This is the hand rail for a steep little stair on a gantry, one for each side of two stairs. Put zero on the deck floor, at the centre of the rail's own foot post. The front edges of the steps lie on a 45° line that passes 190 mm above zero. The landing's edge is 690 mm along and 880 mm up. The landing's railing begins with a 40 mm square post whose near face is at 730 mm, and our rail has to end against it.

The rail should run 900 to 1,000 mm above the line of the steps, measured upright. A person may pull on it with 300 N. A knee rail and the stair's side plate get welded to the foot post. We build 480 a year.

Post, slope and level end are one bent tube, 40 x 40 x 2.5 in S235, so a hand meets no joint on the way up. The flat sides also give the knee rail and the side plate something to be welded to.

The centreline goes up to 1,140 mm, then at 45° to 1,770, and then level to 730 mm along, where it butts on the landing's post. On the slope its middle is 1,140 - 190 = 950 mm above the steps, and its upper face 978, inside the range.

Both bends are 45° with a radius of 120 mm, three times the tube's width. The level end keeps 50 mm straight, so it meets the post squarely. If the foot post took the pull alone, it would see 300 x 1,140 / 4,414 = 77 MPa.

CAD program (build123d, mm):

```python
"""Stair rail."""

import math
from build123d import *

RAILING_TUBE = (40, 2.5)
RAILING_R = 120
STAIR_FOOT = -690
STAIR_HEAD = 60


def outline(*points):
    """A sketch through corners (x, y) or (x, y, radius)."""
    edges, ends = [], []
    for a, b, c in zip(points[-1:] + points[:-1], points, points[1:] + points[:1]):
        p = Vector(*b[:2])
        u, v = (Vector(*a[:2]) - p).normalized(), (Vector(*c[:2]) - p).normalized()
        if len(b) > 2 and b[2]:
            half = math.acos(u.dot(v)) / 2
            ends.append((p + u * (b[2] / math.tan(half)), p + (u + v).normalized() * (b[2] / math.sin(half) - b[2]), p + v * (b[2] / math.tan(half))))
            edges.append(Edge.make_three_point_arc(*ends[-1]))
        else:
            ends.append((p, p, p))
    return closed(edges + [Edge.make_line(a[2], b[0]) for a, b in zip(ends, ends[1:] + ends[:1])])


def closed(edges):
    sketch = Face(Wire(edges))
    return sketch if sketch.normal_at().Z > 0 else Face(Wire([edge.reversed(reconstruct=True) for edge in edges[::-1]]))


def rect(x0, x1, y0, y1, r=0.0):
    return outline((x0, y0, r), (x1, y0, r), (x1, y1, r), (x0, y1, r))


def prism(sketch, z0, z1, plane=Plane.XY, mode=Mode.ADD, taper=0.0, edge=0.0):
    """Extrudes a sketch from z0 to z1 over a plane; with taper it narrows toward z1, where its edge may be rounded."""
    if not taper:
        extrude(plane.offset(z0) * sketch, amount=z1 - z0, dir=plane.z_dir, mode=mode)
        return
    with BuildPart() as tapered:
        extrude(sketch, amount=abs(z1 - z0), taper=taper)
        if edge:
            fillet(tapered.faces().sort_by(Axis.Z)[-1].edges(), edge)
        if z1 < z0:
            mirror(about=Plane.XY, mode=Mode.REPLACE)
    add(plane.offset(z0) * tapered.part, mode=mode)


def cut(sketch, z0, z1, plane=Plane.XY):
    prism(sketch, z0, z1, plane, Mode.SUBTRACT)


def box_section(w, h, wall, length):
    """EN 10210 hollow section along z, from z = 0."""
    with BuildPart() as tube:
        prism(rect(-w / 2, w / 2, -h / 2, h / 2, 1.5 * wall), 0, length)
        cut(rect(wall - w / 2, w / 2 - wall, wall - h / 2, h / 2 - wall, 0.5 * wall), 0, length)
    return tube.part


def bent(section, path, r):
    """A bar along the corners of a path, bent to a radius r; the section's x lies toward the first bend."""
    start, corner, on = (Vector(*point) for point in path[:3])
    way = (corner - start).normalized()
    with BuildPart() as bar:
        with BuildLine() as line:
            FilletPolyline(*path, radius=r)
        sweep(Plane(start, x_dir=way.cross(on - corner).cross(way), z_dir=way) * section, line.wire())
    return bar.part


POST = RAILING_TUBE[0]


def railing_tube(*path):
    return bent(box_section(POST, *RAILING_TUBE, POST).faces().sort_by(Axis.Z)[0], path, RAILING_R)


STAIR_RUN = STAIR_HEAD - STAIR_FOOT - POST  # between the posts at its foot and its head
STAIR_RAIL = (0, 0, 0), (0, 0, 1140), (0, 630, 1770), (0, STAIR_RUN + POST / 2, 1770)

result = railing_tube(*STAIR_RAIL)
```
